Behind the plastic front panel of a driverless shuttle, a stereo camera needs a steady footing, and the panel needs something to be screwed to. Two of these parts reach forward from upright posts to do both.

Datum: the post's front face, measured forward, on the part's own axis.
- The post is 30 mm square steel tube.
- At 136 mm a 30 x 30 x 6 mm tapped steel plate is welded on, and takes the panel's screw.
- The camera, 0.7 kg on two stays, has a foot that lies on the top face, 15 mm above the axis. It is held by one 4.8 mm tapping screw at 110 mm.
- A 30 mm square cross tube is welded to the outer side, centred at 97 mm.
- Someone may lean on the panel with 300 N, 145 mm out.
- 200 a year.

Everything welded to this part is 30 mm square, so I use the same section: 30 x 30 x 1.5 mm mild steel tube, sawn square to 136 mm. The post, end plate and cross tube then weld on with matching faces, and the camera gets a flat seat.

Strength is no problem. 300 N at 145 mm is 43.5 N m, and on a section modulus of 1,460 mm³ that makes 30 MPa. The tube is sized by its joints.

The one hole is a 3.8 mm pilot in the top wall, 26 mm from the front end, drilled in a jig. A 4.8 mm tapping screw cuts its own thread there, so the camera needs no nut inside a closed tube. The stay is welded into the frame and powder coated with it.

The part in CadQuery (millimetres):

```python
"""Nose stay. The post's front face lies at y = -360, forward is -y and up is +z; the part's axis is x = z = 0."""

import cadquery as cq

SKIN = 3
PILOT = 3.8

STEREO_Y = -505
FRONT_Y = -380
BOX30 = (30, 30, 1.5)
END_T = 6

a = STEREO_Y + SKIN + END_T
b = FRONT_Y + 20

u, v, wall = BOX30

bore = (
    cq.Workplane("XZ", origin=(0, a, 0))
    .rect(u - 2 * wall, v - 2 * wall)
    .extrude(a - b)
    .edges("|Y")
    .fillet(wall)
)
pilot = cq.Workplane("XY", origin=(0, STEREO_Y + 35, v / 2)).circle(PILOT / 2).extrude(-3)

result = (
    cq.Workplane("XZ", origin=(0, a, 0))
    .rect(u, v)
    .extrude(a - b)
    .edges("|Y")
    .fillet(2 * wall)
    .cut(bore)
    .cut(pilot)
)
```
